This is the rail of a locking clamp, on which a sliding arm sets the width. Origin: the jaw's pivot axis. The rail runs along y, centred on x = -18.

At the root it sits between two handle cheeks, 8 mm apart, which cover it up to y = 21.5. A 5 mm pin crosses it at y = 10.5. The jaw's boss turns about the origin within a 10 mm radius, and the rest of the jaw stays below y = -6.

The arm's collar has a slot of 25.3 × 8.3 mm with 1.2 mm corners, 24.5 mm long. The collar's far face must be able to reach y = 522, where a 4 mm domed rivet stops it. Under load the slot's ends press on the rail's two narrow edges with 4.9 kN each, and the rail bends under 121 N·m. The handle is 16MnCr5 and is carbonitrided with the rail in place. Steel comes in stock sections only. Quantity: 20,000 a year. Damp and spatter are normal.

The slot and the cheeks lead to a 25 × 8 mm flat. Its 1.5 mm corner radius clears the slot's corners and leaves 5 mm of flat on each edge for the collar to grip. At 121 N·m the section sees about 160 MPa.

The collar's 4.9 kN calls for hard edges, so the bar is 16MnCr5 like the handle and takes the same case. It is sawn from stock flat, milled and drilled, and straightened after the quench.

It runs from y = -2 to 533, which leaves 8 mm beyond the centre of the stop rivet's hole at y = 525. The root is hollowed to a 10.5 mm radius round the pivot, so the jaw's boss turns free.

Each face has a panel 16 mm wide and 0.4 mm deep, which together save about 50 g. They stop at y = 16, so the root keeps its full thickness for the braze. They are milled, as no drawn profile is available. A 1 mm chamfer on the tip leads the collar on.

CAD program (CadQuery, mm):

```python
"""Bar."""

import cadquery as cq

JAW_PIVOT = (0, 0)
STOP_RIVET = 4
BAR_PIN = 5
HOLE_PLAY = 0.1
BAR_W, BAR_T, BAR_R, BAR_X, BAR_TIP = 25, 8, 1.5, -18, 533
BAR_ROOT, BAR_RELIEF = -2, 10.5  # the root, hollowed round the jaw's boss
TIP_CHAMFER = 1  # leads the collar on
PANEL_W, PANEL_DEPTH = 16, 0.4  # milled, since no drawn steel section is to be had
PANEL_START = 24  # the panels end under the cheeks, where the bar is brazed
BAR_PIN_AT = (BAR_X, 10.5)
STOP_AT = (BAR_X, 525)
DEEP = 50  # length of the hole cutters, well beyond the bar's thickness


def through(at, d):
    """The cutter for a hole through the bar's thickness."""
    return cq.Workplane("XY").moveTo(*at).circle(d / 2).extrude(DEEP / 2, both=True)


part = (
    cq.Workplane("XZ", origin=(BAR_X, BAR_ROOT, 0))
    .rect(BAR_W, BAR_T)
    .extrude(BAR_ROOT - BAR_TIP)
    .edges("|Y")
    .fillet(BAR_R)
)

# chamfers on the tip
tip = (
    cq.Workplane("XY", origin=(BAR_X, 0, 0))
    .box(BAR_W, 2 * BAR_TIP, BAR_T)
    .faces(">Y")
    .edges()
    .chamfer(TIP_CHAMFER)
)
part = part.intersect(tip)

for side in (1, -1):  # sunk panel on each face
    panel = (
        cq.Workplane("XY", origin=(BAR_X, (PANEL_START + BAR_TIP + PANEL_W) / 2, side * BAR_T / 2))
        .slot2D(BAR_TIP + 2 * PANEL_W - PANEL_START, PANEL_W, 90)
        .extrude(-side * PANEL_DEPTH)
    )
    part = part.cut(panel)

result = (
    part.cut(through(JAW_PIVOT, 2 * BAR_RELIEF))
    .cut(through(BAR_PIN_AT, BAR_PIN + HOLE_PLAY))
    .cut(through(STOP_AT, STOP_RIVET + HOLE_PLAY))
)
```
